- Stands on a machine's deck and carries one end of the lid's hinge.
- Datum: centre of its foot; x outward, y rearward, z up. The side facing the lid is at x −8.5.
- Hinge axis: along x at z 30. Flanged bush: 14 outside, 11 long behind its flange. The trunnion reaches 11.9 past the inner face.
- Friction plate and disc spring against that face: radius 22 about the axis, pushing outward with 1,000 N. The plate also has a lug, 32 wide and reaching down to z 1; two 5 mm pins in it, at y ±9.5, z 7, keep the plate from turning.
- Deck, 15 thick: a 5 mm pin standing 8 proud at the centre, 6.6 holes at y ±18. It ends at x 20 and y 28.
- The hinge also pulls up with 500 N.
- Both blocks must line up with one straight shaft.
- 120 a year.

Both blocks need the same axis height, so foot, bush seat and pin holes are milled in one set-up, in 6061. The block is 17 × 56 × 52. At 52 high its face backs the friction plate to the top of its round; the upper corners beyond that are chamfered 13.

The bush's seat is blind, 13 deep, which leaves 1.1 beyond the trunnion's end and a closed outer face.

The spring tries to tip the block outward over the edge of its foot, which is chamfered 0.8: 1,000 × 30 / 7.7 ≈ 3,900 N, shared by two screws. With the lift that is about 2.3 kN each. They are M6, in threads 17 deep.

The foot has a single pin hole in its middle. A second would fix the block's angle. With one, it can swivel until its bush lies in line with the shaft, and is then screwed down.

The model, in OpenSCAD:

```openscad
// Hinge block.

$fn = 96;

PITCH = [[3, 0.5], [4, 0.7], [5, 0.8], [6, 1], [8, 1.25], [10, 1.5], [12, 1.75]];
CORE = [[3, 2.5], [4, 3.3], [5, 4.2], [6, 5], [8, 6.8], [10, 8.5], [12, 10.2]];
SIDES = [-1, 1];
TIGHT = 0.02;  // a pressed pin's hole is reamed so much under the pin
DOWEL_D = 5;  // ISO 2338, half in each piece
DOWEL_L = 16;
DOWEL_PRESS = DOWEL_D - TIGHT;
DOWEL_SLIP = DOWEL_D + 0.02;
DOWEL_HOLE = DOWEL_L / 2 + 2;
DECK_TOP = 272;
HINGE_Z = DECK_TOP + 30;
DRY_BUSH_D = 14;
TRUNNION_L = 13;
HINGE_BLOCK = [17, 56, 52];
HINGE_CHAMFER = 13;
HINGE_EDGE = 0.8;
HINGE_BLOCK_PITCH = 36;
FRICTION_PINS = [for (s = SIDES) [s * 9.5, -23]];
FRICTION_PIN_IN = 11;
eps = 0.01;

// Holes go down from z = 0.
module drill(d, deep) {
    translate([0, 0, -deep]) cylinder(d = d, h = deep + eps);
}

module tap_blind(size, deep) {
    drill(size, deep);
    drill(lookup(size, CORE), deep + 3 * lookup(size, PITCH));
}

// The stock drill that goes before a reamer.
function under_size(d) = round(20 * (d - 0.2) + 0.1) / 20;

module ream_blind(d, deep) {
    drill(d, deep);
    drill(under_size(d), deep + 1);
}

// Side view, y across and z up.
module profile() {
    w = HINGE_BLOCK[1] / 2;
    h = HINGE_BLOCK[2];
    polygon([
        [-w, 0], [w, 0],
        [w, h - HINGE_CHAMFER], [w - HINGE_CHAMFER, h],
        [-w + HINGE_CHAMFER, h], [-w, h - HINGE_CHAMFER]
    ]);
}

// The block, with the edges of both side faces chamfered.
module body() {
    rotate([90, 0, 90]) hull() {
        linear_extrude(HINGE_BLOCK[0] - 2 * HINGE_EDGE, center = true) profile();
        linear_extrude(HINGE_BLOCK[0], center = true) offset(delta = -HINGE_EDGE) profile();
    }
}

difference() {
    body();

    // left face: trunnion bush and friction pins
    translate([-HINGE_BLOCK[0] / 2, 0, HINGE_Z - DECK_TOP]) {
        rotate([0, -90, 0]) drill(DRY_BUSH_D, TRUNNION_L);
        for (p = FRICTION_PINS)
            translate([0, p[0], p[1]]) rotate([0, -90, 0])
                ream_blind(DOWEL_PRESS, FRICTION_PIN_IN);
    }

    // underside: screws and dowel
    for (k = SIDES)
        translate([0, k * HINGE_BLOCK_PITCH / 2, 0]) rotate([180, 0, 0])
            tap_blind(6, 17);
    rotate([180, 0, 0]) drill(DOWEL_SLIP, DOWEL_HOLE);
}
```
